- Carries a ball nut's thrust into a machine slide and leads balls back between two end deflectors. 6,000 a year; length up to 72 mm.
- Datum: screw axis z; angles from a middle bolt.
- Housing: 40 H7 bore, face at z −13; M6 bolts on 51 mm at 0, ±45, ±135, 180°; flange 62, flats 48.
- Screw: right hand, Ø24.4, lead 25. Balls 3.175 on Ø25, 45° contact; track at −45° when z = 0.
- Deflector: foot z 18.87, x toward −87.7°. Outline 2.45 round (11.72, 0), (11.72, 11.52), (5.4, 14.8), (5.4, 0); pegs 2.08 × 2 at (13, 7), (8.9, 13); M2 at (5.7, 14.4); ball outlet (12.5, 11.52). The second is turned over about the −45° radius.
- Wipers: Ø36.7 × 3.2, backs at z ±28.7; M2 at radius 15.9, 45° and 225°.
- At 157.5°: M6 nipple in rim; fixture pin Ø2.5, z 4.5.
- Static: 21 kN, 742 N per ball.

Rolling contact at 742 N a ball needs a hard raceway, while the walls round the return path must stay tough. I take 16MnCr5, turned from bar, milled and drilled, then carburised. The raceway is lapped after hardening, and the barrel is ground to 39.98 mm. A relief 0.3 mm deep at the flange lets the wheel run out.

The raceway's arcs have a radius of 1.635 mm, slightly more than the ball's, and are shifted so that it touches at 45°. The groove runs right through, so a turning tool can enter and leave freely. If it kept the same depth up to each pocket, a ball would take its load all at once there and could chip the edge. So the raceway has a run-in toward each pickup, which lies on the deflector's x axis: where the ball touches, it deepens from nothing at 20° before the pickup to the full 0.1 mm at 8°, and keeps that depth to the pocket. The groove is round there, 3.375 mm across, so both flanks are relieved alike.

The deflector outlets lie 17 mm from the axis. A straight 3.4 mm bore joins them, with 1.2 mm of steel to the raceway and 1.3 mm to the barrel, or 1.0 mm at the relief. Each pocket's flat wall stands 0.02 mm outside this bore, so the drill just clears it.

Recesses 3.3 mm deep sink the wipers 0.1 mm below the ends, which makes the body 64 mm long. The pin hole is blind, so no dirt enters there.

The part in CadQuery (millimetres):

```python
"""Body."""

import math
import cadquery as cq

LENGTH, COLLAR_L = 64, 7
BARREL_D = 39.98  # DIN 69051-5 ball nut 25: 40 g6, for an H7 bore
FLANGE_D, FLANGE_T, FLATS = 62, 12, 48  # DIN 69051-5 form B
BOLT_CIRCLE, BOLT_D, BOLT_SINK_D = 51, 6.6, 7.6  # DIN 69051-5, for six M6 bolts
BOLT_ANGLES = (-45, 0, 45, 135, 180, 225)
CHAMFER = 0.6
RELIEF_W, RELIEF_DEPTH, RELIEF_RAMP, RELIEF_R = 1.8, 0.3, 0.5, 0.6  # run-out for the grinding wheel, in the barrel
UNDERCUT_D, UNDERCUT_DEPTH = 43, 0.1  # and in the flange's seat
PORT_AT, PORT_D, PORT_SINK_D = 157.5, 6, 6.6  # M6 x 1 for a DIN 71412 grease nipple
PORT_CORE_D, PORT_THREAD, PORT_DEPTH, GREASE_D = 5, 7, 9, 2.5
PIN_D, PIN_FROM_FLANGE, PIN_DEPTH = 2.5, 17.5, 4  # blind, for the loading fixture's pin
BORE_D, RECESS_D, RECESS_DEPTH = 25.4, 36.6, 3.3
END_Z = LENGTH / 2
BACK_Z = COLLAR_L - END_Z
SEAT_Z = BACK_Z + FLANGE_T
RECESS_Z = END_Z - RECESS_DEPTH
PORT_Z, PIN_Z = BACK_Z + FLANGE_T / 2, SEAT_Z + PIN_FROM_FLANGE
LEAD = 25
PITCH_R = 12.5
BALL_D = 3.175
ARCH_R, CONTACT_ANGLE = 0.515 * BALL_D, 45  # gothic arch; lapped after hardening in place of thread grinding
RUN_IN, RUN_IN_ANGLES = 0.1, (8, 20)  # toward each pickup the raceway deepens, so that a ball takes its load gently
RETURN_D, RETURN_R, RETURN_AT = 3.4, 17, -45  # return bore, in the middle of the wall
MOUTH_D, MOUTH_DEPTH, MOUTH_X = 3.7, 1.1, 12.3  # its mouths are chamfered, but for the side where the pocket's wall runs on flush
BEND_R = 5
ARCH_SHIFT = (ARCH_R - BALL_D / 2) * math.sin(math.radians(CONTACT_ANGLE))
SLOPE = math.atan(LEAD / (2 * math.pi * PITCH_R))
SPAN = math.degrees(math.acos(PITCH_R / RETURN_R))  # from where a ball leaves the helix to the return bore
PICKUP_Z = LEAD * (1 - SPAN / 360)
OUTLET_Y = RETURN_R * math.sin(math.radians(SPAN))  # the return bore, from the pickup
BEND_Y = OUTLET_Y - BEND_R  # centre of the bend
FLOOR_Z = PICKUP_Z + BEND_Y * math.tan(SLOPE) - BEND_R / math.cos(SLOPE)  # the bend ends at the pocket's floor
POCKET_CORNER = 2.5
EAR_CORNER = (5.4, 14.8)
PEGS = ((13, 7), (8.9, 13))
PEG_D = 2
PEG_DEPTH = 2.5
DEFLECTOR_HOLE = (5.7, 14.4)
WALL_X = PITCH_R + RETURN_D / 2 + 0.02  # the pocket's flat wall, which the return bore's drill just clears
SCREW_R = 15.9
SCREW_D = 2
SCREW_CORE_D = 1.6
WIPER_TAP, DEFLECTOR_TAP, TAP_RUNOUT = 4.4, 4, 0.8
TO_RETURN = cq.Location((0, 0, 0), (0, 0, 1), RETURN_AT)
ENDS = [TO_RETURN, TO_RETURN * cq.Location((0, 0, 0), (1, 0, 0), 180)]  # the two ends are alike, turned about the return bore
POCKETS = [end * cq.Location((0, 0, FLOOR_Z), (0, 0, 1), -SPAN) for end in ENDS]
RECESSES = [end * cq.Location((0, 0, RECESS_Z), (0, 0, 1), 90) for end in ENDS]
WIPER_HOLES = [(SCREW_R, 0), (-SCREW_R, 0)]


def helix(start, degrees, z):
    """The ball centres' path from the angle start, where it is z high."""
    path = cq.Wire.makeHelix(LEAD, LEAD * degrees / 360, PITCH_R)
    return path.moved(cq.Location((0, 0, z), (0, 0, 1), start))


def across(path):
    """The plane square to a path at its start, with X pointing away from the axis."""
    tangent = path.tangentAt(0)
    return cq.Plane(path.positionAt(0), tangent.cross(cq.Vector(0, 0, 1)), tangent)


def pocket_outline():
    """The corner round the return bore reaches a little into the wall of the wiper's recess."""
    return (
        cq.Workplane()
        .polyline([(WALL_X - POCKET_CORNER, 0), (WALL_X - POCKET_CORNER, OUTLET_Y), EAR_CORNER, (EAR_CORNER[0], 0)])
        .close()
        .offset2D(POCKET_CORNER)
    )


def raceway_turn():
    path = helix(RETURN_AT + 180, 360, -LEAD / 2)
    half_width = math.sqrt(ARCH_R**2 - ARCH_SHIFT**2)
    tip, heel = (-ARCH_SHIFT + half_width, 0), (-ARCH_SHIFT - half_width, 0)
    return (
        cq.Workplane(across(path))
        .moveTo(*heel)
        .threePointArc((-ARCH_SHIFT, ARCH_SHIFT - ARCH_R), tip)
        .threePointArc((-ARCH_SHIFT, ARCH_R - ARCH_SHIFT), heel)
        .close()
        .sweep(path, isFrenet=True)
    )


def run_in():
    """A round groove that widens along the balls' path, up to the pickup on the pocket's x axis."""
    full, none = RUN_IN_ANGLES
    rings = []
    for angle in range(28, -1, -4):  # it starts inside the raceway and ends inside the pocket
        depth = RUN_IN * min(1, (none - angle) / (none - full))
        path = helix(-angle, 360, PICKUP_Z - FLOOR_Z - LEAD * angle / 360)
        plane = across(path).rotated((0, 0, 180))  # the seam lies toward the axis, clear of the steel
        rings.append(cq.Workplane(plane).circle(BALL_D / 2 + depth).val())
    return cq.Workplane(obj=cq.Solid.makeLoft(rings))


def placed(tool, places):
    """Copies of a tool, one at each place."""
    return cq.Workplane().newObject([tool.val().moved(place) for place in places])


def port_side(radius, z):
    """A workplane facing outward at the grease port's angle."""
    x, y = math.cos(math.radians(PORT_AT)), math.sin(math.radians(PORT_AT))
    return cq.Workplane(cq.Plane((radius * x, radius * y, z), (0, 0, 1), (x, y, 0)))


r = BARREL_D / 2

# flange
flat_x = math.sqrt((FLANGE_D / 2) ** 2 - (FLATS / 2) ** 2)
flange = (
    cq.Workplane(origin=(0, 0, BACK_Z))
    .moveTo(flat_x, -FLATS / 2)
    .threePointArc((FLANGE_D / 2, 0), (flat_x, FLATS / 2))
    .lineTo(-flat_x, FLATS / 2)
    .threePointArc((-FLANGE_D / 2, 0), (-flat_x, -FLATS / 2))
    .close()
    .extrude(FLANGE_T)
    .faces("|Z")
    .edges()
    .chamfer(CHAMFER)
    .faces(">Z")
    .workplane()
    .hole(UNDERCUT_D)
)

# collar, relief and barrel
root = (r - RELIEF_DEPTH, SEAT_Z - UNDERCUT_DEPTH)
section = (
    cq.Sketch()
    .polygon([
        (0, -END_Z), (r - CHAMFER, -END_Z), (r, -END_Z + CHAMFER), (r, BACK_Z),
        (UNDERCUT_D / 2, BACK_Z), (UNDERCUT_D / 2, SEAT_Z), (UNDERCUT_D / 2 - UNDERCUT_DEPTH, root[1]), root,
        (root[0], SEAT_Z + RELIEF_W - RELIEF_RAMP), (r, SEAT_Z + RELIEF_W),
        (r, END_Z - CHAMFER), (r - CHAMFER, END_Z), (0, END_Z), (0, -END_Z),
    ])
    .vertices(cq.selectors.NearestToPointSelector((root[0], root[1], 0)))
    .fillet(RELIEF_R)
)
barrel = cq.Workplane("XZ").placeSketch(section).revolve(360, (0, 0, 0), (0, 1, 0))

body = flange.union(barrel).faces(">Z").workplane().hole(BORE_D)
body = body.cut(placed(raceway_turn(), [cq.Location((0, 0, k * LEAD)) for k in (-1, 0, 1)]))
body = body.cut(placed(run_in(), POCKETS))

# wiper's recess, with M2 threads
recess = (
    cq.Workplane()
    .circle(RECESS_D / 2)
    .extrude(RECESS_DEPTH)
    .pushPoints(WIPER_HOLES)
    .circle(SCREW_D / 2)
    .extrude(-WIPER_TAP)
    .pushPoints(WIPER_HOLES)
    .circle(SCREW_CORE_D / 2)
    .extrude(-(WIPER_TAP + TAP_RUNOUT))
)
body = body.cut(placed(recess, RECESSES))

# deflector's pocket, with the return bore, its mouth, the peg holes and an M2 thread
mouth = cq.Solid.makeCone(MOUTH_D / 2, 0, MOUTH_DEPTH, cq.Vector(MOUTH_X, OUTLET_Y, 0), cq.Vector(0, 0, -1))
pocket = (
    pocket_outline()
    .extrude(END_Z - FLOOR_Z)
    .moveTo(PITCH_R, OUTLET_Y)
    .circle(RETURN_D / 2)
    .extrude(-FLOOR_Z)
    .union(cq.Workplane(obj=mouth))
    .pushPoints(PEGS)
    .circle(PEG_D / 2)
    .extrude(-PEG_DEPTH)
    .moveTo(*DEFLECTOR_HOLE)
    .circle(SCREW_D / 2)
    .extrude(-DEFLECTOR_TAP)
    .moveTo(*DEFLECTOR_HOLE)
    .circle(SCREW_CORE_D / 2)
    .extrude(-(DEFLECTOR_TAP + TAP_RUNOUT))
)
body = body.cut(placed(pocket, POCKETS))

# bolt holes, countersunk on both sides
bolts = [
    (BOLT_CIRCLE / 2 * math.cos(math.radians(angle)), BOLT_CIRCLE / 2 * math.sin(math.radians(angle)))
    for angle in BOLT_ANGLES
]
for z, normal in ((SEAT_Z, (0, 0, 1)), (BACK_Z, (0, 0, -1))):
    body = (
        body.copyWorkplane(cq.Workplane(cq.Plane((0, 0, z), (1, 0, 0), normal)))
        .pushPoints(bolts)
        .cskHole(BOLT_D, BOLT_SINK_D, 90, FLANGE_T)
    )

# grease port
body = (
    body.copyWorkplane(port_side(FLANGE_D / 2, PORT_Z))
    .moveTo(0, 0)
    .cskHole(PORT_D, PORT_SINK_D, 90, PORT_THREAD)
    .moveTo(0, 0)
    .hole(PORT_CORE_D, PORT_DEPTH)
    .moveTo(0, 0)
    .hole(GREASE_D, FLANGE_D / 2)
)

# pin hole in the barrel
body = body.copyWorkplane(port_side(r, PIN_Z)).moveTo(0, 0).hole(PIN_D, PIN_DEPTH)

result = body
```
